Six locking segments slide 12 mm in and out on the flat rim of a steriliser's lid, their centre lines 60° apart. Each segment is 188 mm wide with parallel sides, 5.7 mm thick and made of 316 stainless. This part fills the wedge between two neighbours and steers both.

Two M6 screws pass through it, 221 mm from the lid's axis and 17.5 mm apart, and clamp it between the rim and a cap ring. A cam ring turns on top of blocks and segments. The rim's outer radius is 227 mm, and a hub stands inside it at 188 mm. The cam pushes each segment sideways with 14 N when all six share its force, and with up to 82 N if one sticks and takes it all. The rim gets as hot as the steam, 140 °C, and grease is unwelcome near the chamber. 1,800 blocks are needed a year.

Two jobs set the shape: guiding the segments' sides, and keeping the cap ring from pinching them. The sides therefore run at 30° to each side of the block's centre line, parallel to the segments, with 0.5 mm of play. The thickness is 6 mm, so the clamped stack leaves each segment 0.3 mm free.

At 1,800 a year a flat laser-cut blank of 316 is quick to make, and even 82 N asks nothing of it. The screw holes are drilled to 6.2 mm, close on M6, because they also place the block.

The wedge would run to a sharp point; it is cut off 195 mm from the axis, where it is 7 mm wide and 7 mm clear of the hub. The outer end follows the rim's radius. Stainless sliding on stainless can gall, so the block gets a dry PTFE film in place of grease.

CAD program (build123d, mm):

```python
"""Guide block."""

from math import asin, cos, degrees, radians, sin
from build123d import *

ARM_X = 118
RING_R = 227
SEGMENT_HALF = 94
BLOCK_T = 6
GUIDE_PLAY, GUIDE_HOLE = 0.5, 6.2
BOLT_R = 221
BOLT_SKEW = degrees(asin(ARM_X / BOLT_R)) - 30
Z = Vector(0, 0, 1)
CUT = Mode.SUBTRACT


def polar(r, angle, z=0):
    return Vector(r * cos(radians(angle)), r * sin(radians(angle)), z)


def facing(at, way, x=None):
    """A place whose z axis points that way."""
    return Location(Plane(at, x_dir=x, z_dir=way))


def bore(d, *places, along=Z, length=30):
    """Cuts holes that are centred on the places."""
    with Locations(*[facing(Vector(p), along) for p in places]):
        Cylinder(d / 2, length, mode=CUT)


apex = Vector(2 * (SEGMENT_HALF + GUIDE_PLAY), 0)
with BuildPart() as p:
    with BuildSketch():
        Polygon(apex, apex + polar(60, -30), apex + polar(60, 30), align=None)
        Circle(RING_R, mode=Mode.INTERSECT)
        Rectangle(2 * 195, 100, mode=CUT)
    extrude(amount=BLOCK_T)
    bore(GUIDE_HOLE, polar(BOLT_R, BOLT_SKEW), polar(BOLT_R, -BOLT_SKEW))

result = p.part
```
